A button cell in a toy needs a spring contact on the side of its can, which is the plus pole. The contact is fixed to a flat wall by a 1.1 mm peg, our datum. The can lies 6.9 to 11.8 mm behind the peg and is pushed in from the far end toward it; its side is 2.1 mm above the wall with the largest cell and 2.45 mm with the smallest. A strip of wall 2.3 mm wide is free, and a 0.4 mm wire is soldered on ahead of the peg. It carries 50 mA, 95 mA at the start, and must press with at least 0.4 N on any cell while the toy shakes. 50,000 a year.

The difficulty is the 0.35 mm spread between cells, so the spring must be long and soft. I stamp it from phosphor bronze, 0.25 mm thick and 2.2 mm wide, which conducts, solders and springs. Nickel plating keeps the touching face clean.

The foot has a 1.2 mm hole for the peg and a tag of 3.6 mm ahead of it for the wire. Behind the hole the arm rises at 15° for 6.9 mm, and its crest meets the can near the middle of its height.

Before assembly the arm is bent 5° further, or 0.6 mm at the crest. With a free length of about 8 mm that gives 3 × 110,000 × 0.00286 × 0.6 / 8.05³ ≈ 1.1 N on the largest cell. On the smallest, 0.25 mm remains, or about 0.45 N.

Beyond the crest, a 2 mm tip turns back toward the wall, so an incoming cell slides up it and doesn't catch the end.

The part in CadQuery (millimetres):

```python
"""Plus contact."""

import math
import cadquery as cq

CELL_D = 11.6
CELL_PLAY = 0.2  # all round; the plus contact pushes the cell away from the peg's wall by as much
BAY_DEPTH = 7.7
LEAF_T = 0.25
LEAF_W = 2.2
LEAF_HOLE = 1.2
LEAF_BEND_R = 3 * LEAF_T
LEAF_MIDDLE_R = LEAF_BEND_R + LEAF_T / 2
PLUS_TAG = 3.6  # before the hole, for the lead
PLUS_ROOT = 1.9  # behind the hole, where the arm bends up
PLUS_RISE = 15
PLUS_TIP = (2, 50)  # turned away again behind the crest: long, degrees


def leaf_arm(height, rise):
    """Length of a sloping arm whose bends at root and crest carry it to this height above its root."""
    angle = math.radians(rise)
    return (height - 2 * LEAF_MIDDLE_R * (1 - math.cos(angle))) / math.sin(angle)


PLUS_RUN = [(PLUS_ROOT, PLUS_RISE), (leaf_arm(BAY_DEPTH + CELL_PLAY - CELL_D / 2 - LEAF_T, PLUS_RISE), -PLUS_TIP[1]), (PLUS_TIP[0], 0)]


def leaf(tag, run):
    """The foot lies on z = 0, with its tag toward -y."""
    path = cq.Workplane("YZ").moveTo(-tag, LEAF_T / 2).lineTo(0, LEAF_T / 2)
    heading = 0
    for length, bend in run:
        path = path.polarLine(length, heading)
        if bend:
            chord = 2 * LEAF_MIDDLE_R * math.sin(math.radians(abs(bend) / 2))
            direction = math.radians(heading + bend / 2)
            path = path.tangentArcPoint((chord * math.cos(direction), chord * math.sin(direction)))
            heading += bend
    strip = cq.Workplane("XZ", origin=(0, -tag, LEAF_T / 2)).rect(LEAF_W, LEAF_T).sweep(path.wire())
    hole = cq.Workplane("XY").circle(LEAF_HOLE / 2).extrude(LEAF_T)
    return strip.cut(hole)


result = leaf(PLUS_TAG, PLUS_RUN)
```
